This is the pivot pin of a small hand clamp with aluminium halves. The same pin serves at three places, so 150,000 are needed a year.

- It crosses two cheeks with 5.0 mm holes drilled in line. The outer faces are 17.7 to 17.8 mm apart, and one hole has a 90° countersink, 5.5 mm across.
- Between the cheeks turns either a link (3 mm thick, 5.15 mm hole, 3.3 mm slot) or a bolt's eye (6.2 mm thick, 5.2 mm hole, 7.0 mm slot).
- The worst loads are 1.67 kN through the bolt's eye and 1.88 kN through the link.
- It goes in from the countersunk side and must stay there for good, without squeezing the cheeks on to the moving piece.
- It may stand out by up to 1 mm a side.
- Room air, isopropanol, 150 °C.

Upsetting the far end would swell the shank and pull the cheeks together, so I make this a drive rivet: pressed in to its head and held by a straight knurl. The knurl is 5.1 mm across as seated and 4.5 mm long. It starts about 4 mm from the middle, so it stays inside the near cheek even beside the 7 mm slot.

The shank is 4.95 mm, which passes the 5.0 mm holes and leaves the link and the eye free. The 5.5 mm head fills the countersink. Head and tail each stand out 0.4 mm, with rounded rims.

With the cheeks' reaction taken 1 mm in from the slot, the eye's load bends the shank hardest, with 2.5 N m. Over a section modulus of 11.9 mm³ that is about 210 MPa. Annealed 304 would yield there, so it is headed from cold-drawn 304 wire, then tumbled and passivated.

The part in OpenSCAD (millimetres):

```openscad
// Rivet. Drive rivet: pressed in up to its head and held by its knurl. It is not upset, so link and eye stay free.

$fn = 96;

WIDTH = 18;
SIDE_DRAFT = 1;
HINGE_Z = 7;
RIVET_HOLE = 5;
RIVET_D = RIVET_HOLE - 0.05;
// straight knurl as it sits in the cheek; its crests are rolled up to 5.25
KNURL_D = 5.1;
KNURL_L = 4.5;
KNURL_LEAD = 0.3;
HEAD_D = 5.5;
HEAD_PROUD = 0.4;
CHEEK_Y = WIDTH / 2 - HINGE_Z * tan(SIDE_DRAFT);
KNURL_Z = CHEEK_Y - (HEAD_D - KNURL_D) / 2 - KNURL_L;

end = CHEEK_Y + HEAD_PROUD;
neck = KNURL_Z + KNURL_L;

// quarter circle, counterclockwise from the angle start
function quarter(centre, r, start, steps = $fn / 4) =
    [for (i = [0 : steps]) let (a = start + 90 * i / steps) centre + r * [cos(a), sin(a)]];

module section() {
    shank = [[RIVET_D / 2, KNURL_Z - KNURL_LEAD], [KNURL_D / 2, KNURL_Z], [KNURL_D / 2, neck]];
    rim = quarter([HEAD_D / 2 - HEAD_PROUD, CHEEK_Y], HEAD_PROUD, 0);
    tip = quarter([RIVET_D / 2 - HEAD_PROUD, -end + HEAD_PROUD], HEAD_PROUD, -90);
    polygon(concat([[0, end], [0, -end]], tip, shank, rim));
}

module rivet() {
    rotate_extrude() section();
}

rivet();
```
